A lower motor of the drone hangs from this part; with one to each of five pods we need 500 a year. Datum: the motor's axis and the part's top plane. Four standoffs end on that plane, with M3 studs 6 mm long on a 62 mm circle. The motor's face lies 20 mm below it: a 58 mm base with four M4 threads on a 30 mm circle, in line with the studs. The shaft's end needs a 14 mm way, and the motor's leads an 8 mm hole, 14.5 mm from the axis and 45 degrees from the screws. A controller's plug dips 5 mm below the top plane, within a 37 mm circle, and its leads must bend down to the motor. Thrust is 47 N upward, torque 1.4 N m. Drizzle gets in.

Leads and plug need the middle, so this is a cup on a waist, turned from 6061 with flange, waist and bore in one chucking. The thin wall of the waist then comes out even. The holes follow on the mill.

The bore is 38.5 mm. The heads of the four M4 screws reach a radius of 18.5 mm, which leaves them 0.75 mm, and the plug fits as well. The floor is 4 mm thick under those heads, so the leads have 11 mm below the plug in which to bend.

The top flange is 69 mm across and 5 mm thick, and its M3 threads go right through, so the 6 mm studs can't bottom. Eight 9 mm holes between them take out weight. The waist is 42 mm, a wall of 1.75 mm. Below it a cone widens to 68 mm, so the whole motor base is backed. A way for the shaft right through the floor would drain the cup onto the motor's bearing, 2.5 mm below the motor's face. So the way is a pocket 3 mm deep from below, which leaves 1 mm of floor over it; the shaft ends inside the motor, so that is room enough. Drizzle leaves by two 4 mm drains, milled through the cone 90 degrees to either side of the lead hole. They cut 0.5 mm into the floor, so that no more than a film of water stays on it. The leads are sealed in their hole with silicone.

The part in CadQuery (millimetres):

```python
"""Pylon. The origin is where the motor's axis meets its face; the top plane, the brief's datum, is at z = 20."""

import math
import cadquery as cq

CLEAR = {2.2: 2.6, 2.9: 3.3, 3: 3.4, 3.5: 3.9, 4: 4.5, 5: 5.5}
STACK_R = 31
STACK_ANGLE = 45
PYLON_FLANGE_D, PYLON_FLANGE_T, PYLON_NECK_D, PYLON_NECK_H, PYLON_FOOT_D, PYLON_RIM, PYLON_H = 69, 5, 42, 7, 68, 2, 20
PYLON_BORE, PYLON_FLOOR, PYLON_VENT_R, PYLON_VENT_D = 38.5, 4, 27.5, 9
PYLON_POCKET_DEEP, PYLON_DRAIN_D, PYLON_DRAIN_Z = 3, 4, 5.5  # the drains cut 0.5 into the floor
MOTOR_BOLT_R = 15
MOTOR_WIRE_R, MOTOR_WIRE_D, MOTOR_RELIEF_D = 14.5, 8, 14
SIDES = (1, -1)


def polar(r, angle, z=0):
    return (r * math.cos(math.radians(angle)), r * math.sin(math.radians(angle)), z)


MOTOR_BOLTS = [polar(MOTOR_BOLT_R, 90 * k) for k in range(4)]
PYLON_VENTS = [polar(PYLON_VENT_R, 90 * k + s * 30) for k in range(4) for s in SIDES]
STACK_BOLTS = [polar(STACK_R, 90 * k) for k in range(4)]
MOTOR_WIRE = polar(MOTOR_WIRE_R, STACK_ANGLE)
PYLON_NECK_Z = PYLON_H - PYLON_FLANGE_T - PYLON_NECK_H


def make_pylon():
    flange_z = PYLON_H - PYLON_FLANGE_T
    pylon = (
        cq.Workplane("XZ")
        .polyline([(0, 0), (PYLON_FOOT_D / 2, 0), (PYLON_FOOT_D / 2, PYLON_RIM), (PYLON_NECK_D / 2, PYLON_NECK_Z), (PYLON_NECK_D / 2, flange_z),
                   (PYLON_FLANGE_D / 2, flange_z), (PYLON_FLANGE_D / 2, PYLON_H), (0, PYLON_H)])
        .close()
        .revolve(360, (0, 0, 0), (0, 1, 0))
    )
    pylon = (
        pylon.faces(">Z").workplane()
        .hole(PYLON_BORE, PYLON_H - PYLON_FLOOR)
        .pushPoints(MOTOR_BOLTS).hole(CLEAR[4])
        .pushPoints([MOTOR_WIRE]).hole(MOTOR_WIRE_D)
    )
    # closed above, to keep water off the motor's bearing
    pylon = pylon.cut(cq.Workplane("XY").circle(MOTOR_RELIEF_D / 2).extrude(PYLON_POCKET_DEEP))
    for s in SIDES:  # drains, from the bore out through the cone
        angle = STACK_ANGLE + s * 90
        plane = cq.Plane(origin=polar(PYLON_BORE / 2 - 1, angle, PYLON_DRAIN_Z), normal=polar(1, angle))
        pylon = pylon.cut(cq.Workplane(plane).circle(PYLON_DRAIN_D / 2).extrude(PYLON_FOOT_D / 2))
    return (
        pylon.faces(">Z").workplane(origin=(0, 0, PYLON_H))
        .pushPoints(STACK_BOLTS).hole(3, PYLON_FLANGE_T)  # tapped M3
        .pushPoints(PYLON_VENTS).hole(PYLON_VENT_D, PYLON_FLANGE_T)
    )


result = make_pylon()
```
